About 43,000 of these sheets a year make up 500 motor stators, each 30 mm high and wound with 36 coils, one to a tooth, of ten turns of two 0.9 mm wires. From the motor's axis, the sheet slides over a 97 mm seat with a 3 mm wide key that stands 1.2 proud, and 42 magnets turn round it with their inner faces at radius 69.6. The stack gives up to 52 N m, and its field alternates at 1,288 Hz at full thrust, in an air stream that can carry rain.

At 1,288 Hz eddy currents set the loss, so the sheet is thin electrical steel, M270-35A: 86 x 0.35 = 30.1 mm. A thinner sheet would run cooler but need more pieces. With 43,000 a year a progressive die pays, and strip with bonding varnish joins the stack without rivets.

The outside is 138 mm, which leaves an air gap of 0.6. The bore of 97.1 slides over the seat. Teeth are 5.4 wide. Their flux splits two ways behind them, so the yoke needs about half that; it has 3.95.

Slot mouths of 2.4 let the two wires, 1.8 side by side, pass in. The tooth tips widen to spread the flux over the gap. The key's notch, 3.05 wide and 1.4 deep, lies behind a tooth, where the steel is deepest.

The model, in build123d:

```python
"""Lamination."""

import math
from build123d import *

STATOR_SEAT_D = 97
KEY_W = 3
KEY_NOTCH = 1.4
NOTCH_PLAY = 0.05
SLOTS = 36
SHEET_T = 0.35
STATOR_D, STATOR_BORE, YOKE_D = 138, STATOR_SEAT_D + 0.1, 105
TOOTH_W, SHOE_AT, SLOT_MOUTH = 5.4, 66.6, 2.4


def slot_corners(coat=0):
    """One winding slot between the teeth at 0 and at one pitch, as the corners of its near flank from the yoke outward, then of its far flank back inward."""
    half, middle = TOOTH_W / 2 + coat, math.radians(180 / SLOTS)
    mouth = lambda along: (along, along * math.tan(middle) - SLOT_MOUTH / 2 / math.cos(middle))
    near = [(math.sqrt((YOKE_D / 2 + coat) ** 2 - half**2), half), (SHOE_AT - coat, half), mouth(SHOE_AT + 0.6 - coat), mouth(STATOR_D / 2 + 1)]
    far = [(x * math.cos(2 * middle) + y * math.sin(2 * middle), x * math.sin(2 * middle) - y * math.cos(2 * middle)) for x, y in near]
    return near + far[::-1]


with BuildPart() as sheet:
    with BuildSketch():
        Circle(STATOR_D / 2)
        Circle(STATOR_BORE / 2, mode=Mode.SUBTRACT)
        with PolarLocations(0, SLOTS):
            Polygon(*slot_corners(), align=None, mode=Mode.SUBTRACT)
        with Locations((-STATOR_BORE / 2, 0)):
            Rectangle(2 * KEY_NOTCH, KEY_W + NOTCH_PLAY, mode=Mode.SUBTRACT)
    extrude(amount=SHEET_T)

result = sheet.part
```
